In a scissor lift, two parallel arms with 504 mm between their inner faces are joined by a cross tube of 45 mm diameter. The arms are only 12 mm thick, so the frame they form gives way sideways. A pair of diagonal members, one in each corner behind the cross tube, has to stop that. Each runs in the arms' plane from the tube's rear side, 102 mm from the lift's middle, to the arm's inner face, 150 mm further back. When the loaded machine stands across a 20° slope, the pair takes 1.2 kN of sideways force. Outdoor use; 300 pieces a year.

The two end points lie 150 mm apart both ways, so the member stands at 45° and both ends can be cut at the same saw setting. The length along its middle is 150 x √2 = 212.1 mm.

Half of 1.2 kN at 45° puts 0.85 kN along each member, in push or pull. Round mild steel tube, 20 x 3, has 160 mm² of wall and sees about 5 MPa; at this length it can't buckle under that. The 3 mm wall is there for a sound weld to thick neighbours.

At the arm the flat mitre meets a flat face. At the round cross tube it touches only along the middle, and the gap grows to 2.3 mm at top and bottom. The weld bridges that, which saves a notching cut on 300 pieces a year.

CAD program (CadQuery, mm):

```python
"""Brace, drawn along z about its own middle. Its long side, at +x, faces away from the corner of cross tube and arm."""

import math
import cadquery as cq

BRACE = (20, 3)
BRACE_RUN = 150


def round_tube(section, length):
    return (
        cq.Workplane("XY")
        .workplane(offset=-length / 2)
        .circle(section[0] / 2)
        .circle(section[0] / 2 - section[1])
        .extrude(length)
    )


BRACE_L = round(BRACE_RUN * math.sqrt(2), 1)

# side view between the two 45 degree end cuts
mitres = (
    cq.Workplane("XZ")
    .polyline(
        [
            (-BRACE[0], -BRACE_L / 2 + BRACE[0]),
            (BRACE[0], -BRACE_L / 2 - BRACE[0]),
            (BRACE[0], BRACE_L / 2 + BRACE[0]),
            (-BRACE[0], BRACE_L / 2 - BRACE[0]),
        ]
    )
    .close()
    .extrude(BRACE[0], both=True)
)

brace = round_tube(BRACE, BRACE_L + 2 * BRACE[0]).intersect(mitres)

result = brace
```
